This is the aft half of a small catamaran's port hull, for fresh water; 10 a year. Places are x from the transom (ahead negative), y inboard from the hull's middle, z from the keel. The gunwale, at z 120, is 160 mm wide at the transom and 193 at x -330, where the bow joins. Beams 20 mm square enter 24 mm deep from inboard at (-46, 86, 70) and (-260, 94, 60), with M4 bracket screws 22 mm aft and ahead of them; one may bring 14 N m. A propeller shaft leaves at z 57, 4 degrees down aft, through a flange with a 16 mm spigot and M3 screws in a 34 mm square. Its motor bracket lies 25 mm below it, on M3 screws 86 and 104 mm ahead of the transom along the shaft and 21 mm to each side; a shaft guard has two at the same level, 50 mm ahead and 18 mm to each side. Foam 42 mm wide lies outboard of the motor, about y -54, from z 40 up. The deck rests at z 103, electronics at z 30 on 110 x 60 mm centres about x -250. The motor's room stays dry if the rest floods; cables pass a 28 mm seal.

Sockets, beds and a bulkhead inside a closed, curved skin would take many bonded pieces, or a mould that ten hulls a year can't pay for. So it is one sintering in PA12, built standing on end, then sealed and painted.

The skin is 2 mm, or 6 mm round the beam sockets, and the transom 4 mm, thickened to 12 mm behind the shaft's flange to hold the inserts and the spigot. Each beam socket is 20.6 mm square, 0.3 mm clear all round, in a blind sleeve with 3 mm walls, so no water enters there. The hull's side slopes in under the fore beam, so its socket bears over only 18.6 mm there, and 14 N m presses the nylon with 6 x 14,000/(20 x 18.6²) = 12 MPa, which it bears. But only the skin holds each sleeve, and 2 mm would be too thin there. It spans 58 mm from the chine to the ledge, which are too thin themselves to hold it much better than hinges, so 14 N m loads each with 14,000/58 = 241 N. The fore sleeve is the worse placed, with some 25 mm of skin above it. This takes 241 x 25 = 6,030 N mm, and over some 60 mm of width 2 mm would bend at 6 x 6,030/(60 x 2²) = 151 MPa, where sintered PA12 bears about 45. Even 4 mm would see 38 MPa, too near that for a joint that waves work to and fro. So the skin round each sleeve is thickened inward to 6 mm, from the chine to the ledge and 20 mm beyond the sleeve and its bracket's pad, or as far as the transom, which brings this down to 6 x 6,030/(60 x 6²) = 17 MPa. A 2 mm bulkhead at x = -168 shuts off the motor's room, with one 28 mm hole for the seal. Ahead, a lip 12 mm long gives the bow a bonding lap. Under the deck a 3 mm ledge carries the gasket, and round stops at the screws keep it from being crushed.

The model, in build123d:

```python
"""Port stern."""

import functools
import math
from build123d import *

PORT, STARBOARD = -1, 1
SIDES = (PORT, STARBOARD)
AFT = (1, 0, 0)
UP = (0, 0, 1)
DOWN = (0, 0, -1)
ON = (Align.CENTER, Align.CENTER, Align.MIN)
UNDER = (Align.CENTER, Align.CENTER, Align.MAX)
M3_INSERT = 4
M4_INSERT = 5.6
INSERT_HOLE_L = 9
BOSS_D, M4_BOSS_D = 9, 11
PRINT_GAP = 0.3
HULL_Y, DEPTH, CHINE_Z, WALL = 210, 120, 38, 2
GUNWALE = (-215, 103, 1010)
CHINE = (-180, 89, 1200)
KEEL = (-160, 38, 2200)
STEM_R, TRANSOM_R, TRANSOM_T = 3, 2.5, 4
SPLIT_X, LAP = -330, 12  # a hull is printed in two lengths
BULKHEAD_X, BULKHEAD_NOTCH, NOTCH_Y = -168, (24, 22), 40  # the aft bulkhead is watertight, the fore one is notched
ENTRY_D = 28
ENTRY_Y = 45
ENTRY_Z = 72
FOAM_Z = 40
STERN_FOAM, STERN_FOAM_Y, STERN_FLOOR_X = (150, 42, 50), 54, -45  # outboard of each motor
RIM, LEDGE, LEDGE_T = 6, 20, 3
DECK_Z = 106
DECK_T = 3
GASKET_GAP = 2
DECK_UNDER = DECK_Z - DECK_T
LEDGE_Z = DECK_UNDER - GASKET_GAP
SCREW_INSET = 13
STEM_SCREW_X = -622
PAD_D = 15
STOP_D = 8
SEAMS, SEAM_LEDGE, SEAM_SCREW, SEAM_SCREWS_Y = (SPLIT_X, BULKHEAD_X), 30, 9, 26  # a flush hatch lies between the bulkheads
SCUPPERS_X, SCUPPER_D = (-62, -300), 5
RAIL_X = (-365, -563)
RAIL_SCREWS = 4
BEAM = 20
AFT_BEAM, FORE_BEAM = (-46, 124, 70, 1), (-260, 116, 60, -1)  # (x, the pad's distance from the boat's middle, z, brackets aft or ahead); the hull's own middle lies HULL_Y from there
SOCKET_L, SLEEVE_WALL, PAD_T = 24, 3, 9
SLEEVE_SKIN, SKIN_REACH = 6, 20  # the hull's skin is thicker round each beam's sleeve and pad, and so far beyond them
BRACKET_LEG = 20
BRACKET_HOLE = 12
SHAFT_Z, SHAFT_SLOPE = 57, 4
PLATE = 46
PLATE_SCREWS = 34
SPIGOT_D, TRANSOM_PAD = 16, 12
MOTOR_U = -75
MOUNT_T = 2
MOUNT_DROP = 25
MOUNT_FOOT = 38
MOUNT_HOLES = [(y, -u) for y in (-21, 21) for u in (11, 29)]
GUARD_SCREW_U = -50
GUARD_SCREW_Y = 18
POD_X = -542
STUB_X = POD_X + 2
STUB_LEDGE = 34
BAY_X, BAY_Z, BAY_HOLES = -250, 30, (110, 60)


def sin(angle):
    return math.sin(math.radians(angle))


def cos(angle):
    return math.cos(math.radians(angle))


def half_breadth(x, inset=0):
    """Half the hull's breadth at the gunwale."""
    widest, half, radius = GUNWALE
    return half - radius + math.sqrt((radius - inset) ** 2 - (x - widest) ** 2)


def facing(point, way):
    """The place of a screw whose head looks that way."""
    return Location(Plane(origin=point, z_dir=way))


def grid(size):
    return [(x * size[0] / 2, y * size[1] / 2) for x in (-1, 1) for y in (-1, 1)]


def spaced(first, last, count):
    return [first + (last - first) * k / (count - 1) for k in range(count)]


SHAFT = Plane((0, 0, SHAFT_Z), x_dir=(sin(SHAFT_SLOPE), 0, cos(SHAFT_SLOPE)), z_dir=(cos(SHAFT_SLOPE), 0, -sin(SHAFT_SLOPE)))
RAIL_A, RAIL_B = (Vector(x, half_breadth(x, SCREW_INSET)) for x in RAIL_X)
RAIL_HOLES = spaced(RAIL_A, RAIL_B, RAIL_SCREWS)
SIDE_SCREWS_X = [*spaced(-SCREW_INSET, BULKHEAD_X + SEAM_SCREW, 3), *spaced(BULKHEAD_X - SEAM_SCREW, SPLIT_X + SEAM_SCREW, 4), SPLIT_X - SEAM_SCREW]
SIDE_SCREWS = [Vector(x, half_breadth(x, SCREW_INSET)) for x in SIDE_SCREWS_X]
CROSS_SCREWS = [Vector(x + way * SEAM_SCREW, SEAM_SCREWS_Y) for x in SEAMS for way in (-1, 1)]
DECK_HOLES = [(p.X, s * p.Y) for s in SIDES for p in SIDE_SCREWS + CROSS_SCREWS + RAIL_HOLES] + [(-SCREW_INSET, 0), (STUB_X, 0), (STEM_SCREW_X, 0)]
PLATE_HOLES = [(y, SHAFT_Z + z) for y, z in grid((PLATE_SCREWS, PLATE_SCREWS))]
MOUNT_SCREWS = [SHAFT.location * facing((-MOUNT_DROP, y, MOTOR_U + u), (1, 0, 0)) for y, u in MOUNT_HOLES]
GUARD_SCREWS = [SHAFT.location * facing((-MOUNT_DROP, side * GUARD_SCREW_Y, GUARD_SCREW_U), (1, 0, 0)) for side in SIDES]
BAY_BOSSES = [(BAY_X + x, y) for x, y in grid(BAY_HOLES)]


def waterline(line, inset=0, transom=None):
    """The hull's outline at one height, drawn in by inset."""
    widest, half, radius = line
    reach, stern = radius - inset, -(inset if transom is None else transom)
    stem = (widest - math.sqrt(reach ** 2 - (radius - half) ** 2), 0)
    corner = half - radius + math.sqrt(reach ** 2 - (stern - widest) ** 2)
    with BuildSketch() as outline:
        with BuildLine():
            Line((stern, -corner), (stern, corner))
            RadiusArc((stern, corner), stem, -reach)
            RadiusArc(stem, (stern, -corner), -reach)
        make_face()
        fillet(outline.vertices().sort_by(Axis.X)[0], STEM_R)
    return outline.sketch


def deck_opening(inset, pad):
    """The four openings inside the deck's ledge, which crosses under each seam and at the pod's stub, and widens to a pad at each screw."""
    with BuildSketch() as opening:
        add(waterline(GUNWALE, inset))
        with Locations(DECK_HOLES):
            Circle(pad / 2, mode=Mode.SUBTRACT)
        with Locations([(x, 0) for x in SEAMS]):
            Rectangle(SEAM_LEDGE, 2 * GUNWALE[1], mode=Mode.SUBTRACT)
        with Locations((STUB_X, 0)):
            Rectangle(STUB_LEDGE, 2 * GUNWALE[1], mode=Mode.SUBTRACT)
    return Sketch(opening.faces().sort_by(SortBy.AREA)[-4:])


@functools.cache
def hull_skin():
    with BuildPart() as skin:
        loft([Pos(0, 0, z) * waterline(line) for line, z in ((KEEL, 0), (CHINE, CHINE_Z), (GUNWALE, DEPTH))], ruled=True)
        fillet(skin.edges().filter_by_position(Axis.X, -1, 1).filter_by_position(Axis.Z, 1, DEPTH - 1), TRANSOM_R)
    return skin.part


@functools.cache
def hull_room(wall):
    """The room inside the skin, up to the deck's ledge."""
    with BuildPart() as room:
        levels = ((KEEL, wall, wall / 4), (CHINE, CHINE_Z + wall, wall), (GUNWALE, DEPTH, wall))
        loft([Pos(0, 0, z) * waterline(line, inset, TRANSOM_T) for line, z, inset in levels], ruled=True)
        split(bisect_by=Plane.XY.offset(LEDGE_Z - LEDGE_T), keep=Keep.BOTTOM)
    return room.part


def hull_length(keep, room):
    """The hull on one side of the split: skin, bulwark, ledge, and a boss with a stop for each deck screw."""
    holes = [p for p in DECK_HOLES if (p[0] > SPLIT_X) == (keep == Keep.TOP)]
    with BuildPart() as hull:
        add(hull_skin())
        split(bisect_by=Plane.YZ.offset(SPLIT_X), keep=keep)
        add(room, mode=Mode.SUBTRACT)
        extrude(Pos(0, 0, LEDGE_Z) * waterline(GUNWALE, RIM), DEPTH, dir=UP, mode=Mode.SUBTRACT)
        extrude(Pos(0, 0, LEDGE_Z) * deck_opening(LEDGE, PAD_D), LEDGE_T, dir=DOWN, mode=Mode.SUBTRACT)
        with Locations([(x, y, DECK_UNDER) for x, y in holes]):
            Cylinder(STOP_D / 2, INSERT_HOLE_L + WALL, align=UNDER)
            Hole(M3_INSERT / 2, INSERT_HOLE_L)
    return hull.part


@functools.cache
def make_port_stern():
    breadth = 2 * GUNWALE[1]
    beams = [(x, HULL_Y - y, z, way) for x, y, z, way in (AFT_BEAM, FORE_BEAM)]
    with BuildPart() as room:
        add(hull_room(WALL))
        for x, _, _, way in beams:  # the room draws in round the beams' sleeves, from the chine to the ledge
            with Locations((x + way * (BRACKET_LEG - SLEEVE_WALL) / 2, 0, CHINE_Z)):
                Box(BEAM + SLEEVE_WALL + BRACKET_LEG + 2 * SKIN_REACH, breadth, DEPTH, align=(Align.CENTER, Align.MIN, Align.MIN), mode=Mode.SUBTRACT)
        add(hull_room(SLEEVE_SKIN))
        split(bisect_by=Plane.YZ.offset(SPLIT_X + WALL))
        with Locations((BULKHEAD_X, 0, 0)):
            Box(WALL, breadth, DEPTH, align=ON, mode=Mode.SUBTRACT)
        with Locations((-TRANSOM_PAD / 2, 0, SHAFT_Z)):
            Box(TRANSOM_PAD, PLATE, PLATE, mode=Mode.SUBTRACT)
        with Locations((STERN_FLOOR_X, -STERN_FOAM_Y, 0)):  # a floor under the foam
            Box(WALL, STERN_FOAM[1], FOAM_Z, align=ON, mode=Mode.SUBTRACT)
        # motor beds, and posts for the shaft's guard
        for y in sorted({y for y, _ in MOUNT_HOLES}):
            with Locations(SHAFT.location * facing((-MOUNT_DROP, y, MOTOR_U + MOUNT_T - MOUNT_FOOT / 2), (1, 0, 0))):
                Box(MOUNT_FOOT, BOSS_D, SHAFT_Z, align=UNDER, mode=Mode.SUBTRACT)
        with Locations(GUARD_SCREWS):
            Cylinder(BOSS_D / 2, SHAFT_Z, align=UNDER, mode=Mode.SUBTRACT)
        with Locations(BAY_BOSSES):
            Cylinder(BOSS_D / 2, BAY_Z, align=ON, mode=Mode.SUBTRACT)
        # blind sleeves for the beams and bosses for their brackets
        for x, pad, z, way in beams:
            with BuildSketch(Plane.XZ.offset(SOCKET_L + SLEEVE_WALL - pad)):
                with Locations((x, z)):
                    RectangleRounded(BEAM + 2 * (SLEEVE_WALL + PRINT_GAP), BEAM + 2 * (SLEEVE_WALL + PRINT_GAP), SLEEVE_WALL)
            extrude(amount=-2 * SOCKET_L, mode=Mode.SUBTRACT)
            with Locations((x + way * BEAM, pad - INSERT_HOLE_L - 2 * WALL, z)):
                Box(BEAM - 2, SOCKET_L, M4_BOSS_D, align=(Align.CENTER, Align.MIN, Align.CENTER), mode=Mode.SUBTRACT)
    with BuildPart() as lap:  # the lip over which the bow is bonded
        add(hull_room(WALL + PRINT_GAP))
        with Locations((SPLIT_X - LAP, 0, 0)):
            Box(LAP + 1, breadth, DECK_UNDER - INSERT_HOLE_L - 2 * WALL, align=(Align.MIN, Align.CENTER, Align.MIN), mode=Mode.INTERSECT)
        add(hull_room(2 * WALL), mode=Mode.SUBTRACT)
    with BuildPart() as stern:
        add(hull_length(Keep.TOP, room.part))
        add(lap.part)
        for x, pad, z, way in beams:
            with BuildSketch(Plane.XZ.offset(-pad)):
                with Locations((x + way * (BEAM + BRACKET_LEG) / 2, z)):
                    Rectangle(BRACKET_LEG, BEAM)
            extrude(amount=PAD_T)
            with Locations(facing((x, pad - SOCKET_L, z), (0, 1, 0))):
                Box(BEAM + 2 * PRINT_GAP, BEAM + 2 * PRINT_GAP, 2 * SOCKET_L, align=ON, mode=Mode.SUBTRACT)
            with Locations(facing((x + way * (BEAM / 2 + BRACKET_HOLE), pad, z), (0, 1, 0))):
                Hole(M4_INSERT / 2, INSERT_HOLE_L)
        with Locations([(SPLIT_X, side * NOTCH_Y, LEDGE_Z - LEDGE_T) for side in SIDES]):  # the bow's leads lie in these notches
            Box(4 * WALL, *BULKHEAD_NOTCH, align=UNDER, mode=Mode.SUBTRACT)
        with Locations(facing((BULKHEAD_X, ENTRY_Y, ENTRY_Z), AFT)):
            Hole(ENTRY_D / 2, WALL)
        with Locations([facing((x, half_breadth(x), DECK_Z + SCUPPER_D / 2 - 1), (0, 1, 0)) for x in SCUPPERS_X]):  # spray runs off inboard
            Hole(SCUPPER_D / 2, 2 * RIM)
        with Locations(SHAFT.location):
            Hole(SPIGOT_D / 2 + PRINT_GAP, 2 * TRANSOM_PAD)
        with Locations([facing((0, y, z), AFT) for y, z in PLATE_HOLES] + MOUNT_SCREWS + GUARD_SCREWS + [Pos(x, y, BAY_Z) for x, y in BAY_BOSSES]):
            Hole(M3_INSERT / 2, INSERT_HOLE_L)
    return stern.part


result = make_port_stern()
```
